This part joins a rodless air cylinder's piston to its carriage. Heights are from the bore's axis, lengths from the part's middle. The bore is 32 mm; a slot 6.5 mm wide leads up to the barrel's top at 26.5 mm. The carriage rests on slides whose tops are at 28 mm, and takes hold through pockets with inner flanks 5.9 mm to each side, from 26 to 50.5 mm along and up to 45.8 mm high, with M5 screws at 44 mm along and 40 mm up. An 11 mm sealing band must pass below the slot at 8.8 to 12.2 mm, and an 11 mm steel strip above it at 31.05 mm. Guides for both are screwed on at each end of the slot's web. Bearing rings sit at 44 mm along. Two plastic pads, 58 mm long, 6 mm high and 1.25 mm thick, line the web's sides, centred 21.7 mm up; they run 0.15 mm clear of the slot on each side and take side load and roll. Two magnets, 10 x 5 x 3 mm, work the switches on the barrel. Plastic piston ends are pinned on. It passes 1.1 kN along the bore and 35 N m of pitch. 5,000 a year.

Piston, web and yoke in one piece leave no joint between the rings and the carriage's screws. The section is extruded in 6061-T6, then milled; it is 100 mm long.

The web is 5.5 mm thick, 0.5 mm clear of the slot on each side. Pockets 0.9 mm deep hold the pads and leave 3.7 mm of web between them. A tunnel from 8 to 13.1 mm lets the band under it, and the yoke's floor, topping out at 30.2 mm, leaves room for the strip. Cheeks 2.5 mm thick rise beside the strip, and four lugs carry on up to the screws.

Pitch bends the floor where it meets the web. It thickens there from 2.2 to 3.2 mm, and the web's root in the body is rounded with 2 mm. I estimate 90 MPa, to be tested.

The ends are milled down to 29 mm over 12 mm for the rings, whose load so goes straight into metal. Flats 26 mm apart key the rings and hold two magnet pockets. Ledges at the web's ends carry the guides.

CAD program (build123d, mm):

```python
"""Piston body."""

import math
from build123d import *

BORE = 32
DRILL_POINT = 140
LEAD_IN = 0.4
SIDES = (-1, 1)
SLOT_W = 6.5
BODY_L, BODY_D, BODY_FLATS, BODY_BORE, TUNNEL_L, TUNNEL_LOW, TUNNEL_HIGH = 100, 31, 26, 10, 60, 8, 13.1
WEB_T, WEB_L, YOKE_FLOOR_T, CHEEK_GAP, CHEEK_T, CHEEK_TOP = 5.5, 68, 2.2, 11.9, 2.5, 35.7
LUG_X, LUG_TOP, EYE_D = 28, 45.5, 5.3  # four lugs rise from the cheeks into the carriage
LEDGE_L, LEDGE_LOW, LEDGE_TOP, RELIEF_R = 10, 17, 23, 3
HAUNCH_W, HAUNCH_H, HAUNCH_R = 11, 1, 1.5  # the yoke's floor thickens toward the web, between the slide strips
WEB_ROOT_R, WEB_END_R = 2, 2  # the web is rounded into the body, and its ends into the cheeks and ledges
VOID_R, VOID_W, VOID_ANGLE = 10.2, 5, 80
PIN_X = 44
PIN_SEAT_D = 2.97
MAGNET_L, MAGNET_W, MAGNET_T, MAGNET_PLAY = 10, 5, 3, 0.2
PAD_L, PAD_H, PAD_T, PAD_Z, PAD_SEAT_PLAY, PAD_RUNNING_PLAY = 58, 6, 1.25, 21.7, 0.1, 0.15
PAD_Y = SLOT_W / 2 - PAD_RUNNING_PLAY - PAD_T
RING_SEAT_D = 29
RING_SEAT_L = 12
GUIDE_SCREW_D = 2
GUIDE_SCREW_X = (WEB_L + LEDGE_L) / 2
CARRIAGE_Z = 28
ROW_Z = 40
SLEEVE_PITCH = 88
YOKE_FLOOR, CHEEK_OUT = CARRIAGE_Z + YOKE_FLOOR_T, CHEEK_GAP / 2 + CHEEK_T


def slope(degrees):
    return math.tan(math.radians(degrees))


def mirrored(half):
    """The corners of an outline that is symmetric about its upright axis, from those of its right half."""
    return [*half, *((-u, *rest) for u, *rest in reversed(half) if u)]


def outline(corners, plane=Plane.XY):
    """A sketch through corners (u, v) or (u, v, radius)."""
    area = sum(a[0] * b[1] - a[1] * b[0] for a, b in zip(corners, [*corners[1:], corners[0]]))
    with BuildSketch() as sketch:
        Polygon(*[corner[:2] for corner in corners][::1 if area > 0 else -1], align=None)
        for u, v, *radius in corners:
            if radius:
                fillet(sketch.vertices().sort_by_distance((u, v, 0))[0], radius[0])
    return plane * sketch.sketch.faces()[0]


def drilling(*steps, point=DRILL_POINT, lead=LEAD_IN):
    """The room of a stepped hole along -z: steps of (diameter, depth), a lead-in and the last drill's point."""
    radius = steps[0][0] / 2
    corners, depth = [(0, 1), (radius + lead, 1)], lead
    if lead:
        corners.append((radius + lead, 0))
    for diameter, end in steps:
        corners += [(diameter / 2, -depth)] * bool(depth) + [(diameter / 2, -end)]
        depth = end
    corners.append((0, -depth - steps[-1][0] / 2 * slope(90 - point / 2)))
    with BuildPart() as room:
        revolve(outline(corners, Plane.XZ), Axis.Z)
    return room.part


def mouth(origin, outward):
    """The place of a hole's mouth."""
    return Location(Plane(origin, z_dir=outward))


def piston_section():
    cheek = CHEEK_GAP / 2
    with BuildSketch() as section:
        Circle(BODY_D / 2)
        Rectangle(BODY_FLATS, BODY_D + 1, mode=Mode.INTERSECT)
        add(outline(mirrored([(WEB_T / 2, 0), (WEB_T / 2, CARRIAGE_Z - HAUNCH_H, HAUNCH_R), (HAUNCH_W / 2, CARRIAGE_Z, HAUNCH_R),
                              (CHEEK_OUT, CARRIAGE_Z, 0.4), (CHEEK_OUT, LUG_TOP, 0.8), (cheek, LUG_TOP, 0.8), (cheek, YOKE_FLOOR, 0.8)])))
        fillet(section.vertices().sort_by_distance((0, BODY_D / 2, 0))[:2], WEB_ROOT_R)
        Circle(BODY_BORE / 2, mode=Mode.SUBTRACT)
        add(outline(mirrored([(cheek, TUNNEL_LOW, 0.4), (cheek, TUNNEL_HIGH - 2.5, 0.8), (cheek - 2, TUNNEL_HIGH, 0.8)])), mode=Mode.SUBTRACT)
        SlotArc(Edge.make_circle(VOID_R, start_angle=270 - VOID_ANGLE / 2, end_angle=270 + VOID_ANGLE / 2), VOID_W, mode=Mode.SUBTRACT)
    return section.sketch


with BuildPart() as body:
    extrude(Plane.YZ * piston_section(), BODY_L / 2, both=True)
    floor, above = TUNNEL_LOW + 0.2, LUG_TOP + 2 * RELIEF_R
    for s in SIDES:  # the web stops short where the band dips and the strip rises, but for a ledge that carries the strip guide
        for x, low, high in ((TUNNEL_L / 2, floor, LEDGE_LOW), (WEB_L / 2 + LEDGE_L, floor, above)):
            with BuildSketch(Plane.YZ.offset(s * x)):
                with Locations((0, low)):
                    RectangleRounded(CHEEK_GAP, high - low, RELIEF_R, align=(Align.CENTER, Align.MIN))
            extrude(amount=s * BODY_L, mode=Mode.SUBTRACT)
        with BuildPart(mode=Mode.SUBTRACT) as over_ledge:
            with BuildSketch(Plane.YZ.offset(s * WEB_L / 2)):
                with Locations((0, LEDGE_TOP)):
                    RectangleRounded(CHEEK_GAP, above - LEDGE_TOP, RELIEF_R, align=(Align.CENTER, Align.MIN))
            extrude(amount=s * BODY_L)
            fillet(over_ledge.faces().sort_by(Axis.X, reverse=s < 0)[0].edges(), WEB_END_R)
        with Locations(mouth((s * BODY_L / 2, 0, 0), (s, 0, 0))):
            add(drilling((BODY_BORE, 1), point=180), mode=Mode.SUBTRACT)
        with BuildSketch(Plane.YZ.offset(s * BODY_L / 2)):  # the wear ring's seat, which the piston end closes
            Circle(BORE / 2)
            Circle(RING_SEAT_D / 2, mode=Mode.SUBTRACT)
        extrude(amount=-s * RING_SEAT_L, mode=Mode.SUBTRACT)
        with BuildSketch(Plane.XZ.offset(s * (BODY_FLATS / 2 - MAGNET_T))):
            SlotCenterToCenter(MAGNET_L, MAGNET_W + MAGNET_PLAY)
        extrude(amount=s * MAGNET_T, mode=Mode.SUBTRACT)
        with BuildSketch(Plane.XZ.offset(s * PAD_Y)):
            with Locations((0, PAD_Z)):
                SlotOverall(PAD_L + 2 * PAD_SEAT_PLAY, PAD_H + 2 * PAD_SEAT_PLAY)
        extrude(amount=s * PAD_T, mode=Mode.SUBTRACT)
        with Locations((s * GUIDE_SCREW_X, 0, LEDGE_TOP)):
            Hole(GUIDE_SCREW_D / 2, LEDGE_TOP - LEDGE_LOW + 1)
    with BuildSketch(Plane.XZ):
        with Locations((0, CHEEK_TOP)):
            RectangleRounded(2 * LUG_X, above - CHEEK_TOP, RELIEF_R, align=(Align.CENTER, Align.MIN))
        with Locations(*[(s * SLEEVE_PITCH / 2, ROW_Z) for s in SIDES]):
            Circle(EYE_D / 2)
        with GridLocations(2 * PIN_X, 0, 2, 1):
            Circle(PIN_SEAT_D / 2)
    extrude(amount=BODY_FLATS, both=True, mode=Mode.SUBTRACT)
    with Locations(*[mouth((x * SLEEVE_PITCH / 2, s * CHEEK_OUT, ROW_Z), (0, s, 0)) for x in SIDES for s in SIDES]):
        add(drilling((EYE_D, 1), point=180, lead=0.3), mode=Mode.SUBTRACT)

result = body.part
```
